Design the last gear of a gutter robot's track drive. All positions are along the axle from the robot's middle. A 12-tooth brass pinion, module 0.6 with profile shift +0.25, runs 18 mm from the axle and has free teeth from 2.5 to 10.8; the ratio is four to one. The axle is 8 mm thick with one flat, 3 mm from its centre, from 2.2 to 11.7. It is pushed in from the side after the gearbox is closed, so the gear must stay centred on its own until then. For that the housing offers a sleeve of 11.5 mm bore between 1.9 and 3.9. On the other side a boss ends at 11.0. Torque is 0.3 N m running and 1 N m at the peak, in grease, at 48 rpm. We build 40,000 a year.

Four times 12 gives 48 teeth, with a −0.25 shift to hold the 18 mm centre distance. At this volume the gear is pressed and sintered in steel: teeth, bore and holes come out of the die, and nothing is cut afterwards. The teeth's roots are rounded to 0.15 mm, since sharp corners there would crack the punches and raise the stress in the teeth. The pinion's tips stay 0.15 mm off the root circle, so they clear that radius.

The toothed part is 6.5 mm wide, from 4.2 to 10.7, and leaves 0.3 mm to the housing on each side. A hub 11.2 mm across and 2 mm long sits in the sleeve with 0.3 mm of play. It holds the gear near enough to centre for the axle to find its way in, and once the axle carries the gear the sleeve stays clear.

The bore repeats the axle's flat with 0.06 mm of play. At 1 N m the flat's edge sees about 50 MPa over the 8.5 mm length, which is easy for steel. Four 4 mm holes take out weight and leave 2.1 mm under the teeth.

The model, in CadQuery:

```python
"""Axle gear. Its hub lies in a sleeve of the gear case, which keeps it centred until the axle is in.

z runs along the axle; z = 0 is the toothed part's inner face, 4.2 mm from the robot's middle, and the hub points back toward the middle.
"""

import math
import cadquery as cq

SHIFT = 0.25
SPUR_MODULE = 0.6
AXLE_GEAR_TEETH = 48
AXLE_GEAR_X = (4.2, 10.7)
GEAR_HUB = (11.2, 2)


def polar(r, degrees):
    return r * math.cos(math.radians(degrees)), r * math.sin(math.radians(degrees))


def gear_outline(module, teeth, shift, backlash):
    """Involute teeth of 20 degrees, the first on the x axis; backlash comes off each tooth."""
    pressure, pitch_r = math.radians(20), module * teeth / 2
    base_r = pitch_r * math.cos(pressure)
    root_r, tip_r = pitch_r + module * (shift - 1.25), pitch_r + module * (shift + 1)
    half_tooth = (module * (math.pi / 2 + 2 * shift * math.tan(pressure)) - backlash) / (2 * pitch_r)

    def half_angle(r):
        slope = math.acos(min(base_r / r, 1))
        return math.degrees(half_tooth + math.tan(pressure) - pressure - math.tan(slope) + slope)

    flank, step = [root_r, (root_r + tip_r) / 2, tip_r], 360 / teeth
    outline = cq.Workplane("XY")
    for k in range(teeth):
        middle = k * step
        rise, fall = ([polar(r, middle + side * half_angle(r)) for r in flank] for side in (-1, 1))
        outline = outline.lineTo(*rise[0]) if k else outline.moveTo(*rise[0])
        outline = outline.threePointArc(rise[1], rise[2]).lineTo(*fall[2]).threePointArc(fall[1], fall[0])
    return outline.close()


AXLE_BODY = (8, 3)  # its diameter, and its flat from the axis
SPUR_BACKLASH = 0.09
AXLE_GEAR_W = AXLE_GEAR_X[1] - AXLE_GEAR_X[0]
ROOT_R = 0.15  # of the teeth's roots, since punches crack at sharp corners


def flatted(d, flat, z):
    half_chord = math.sqrt((d / 2) ** 2 - flat**2)
    return (
        cq.Workplane("XY", origin=(0, 0, z))
        .moveTo(-flat, -half_chord)
        .threePointArc((d / 2, 0), (-flat, half_chord))
        .close()
    )


hub_d, hub_l = GEAR_HUB
root_r = SPUR_MODULE * (AXLE_GEAR_TEETH / 2 - SHIFT - 1.25)

gear = (
    gear_outline(SPUR_MODULE, AXLE_GEAR_TEETH, -SHIFT, SPUR_BACKLASH)
    .extrude(AXLE_GEAR_W)
    .edges("|Z")
    .filter(lambda e: math.hypot(e.Center().x, e.Center().y) < root_r + 0.01)
    .fillet(ROOT_R)
)
hub = cq.Workplane("XY").circle(hub_d / 2).extrude(-hub_l)
bore = flatted(AXLE_BODY[0] + 0.12, AXLE_BODY[1] + 0.06, -hub_l).extrude(hub_l + AXLE_GEAR_W)

result = (
    gear.union(hub)
    .cut(bore)
    .faces(">Z")
    .workplane(origin=(0, 0, 0))
    .polarArray(9.4, 45, 360, 4)  # lightening holes
    .hole(2 * 2)
)
```
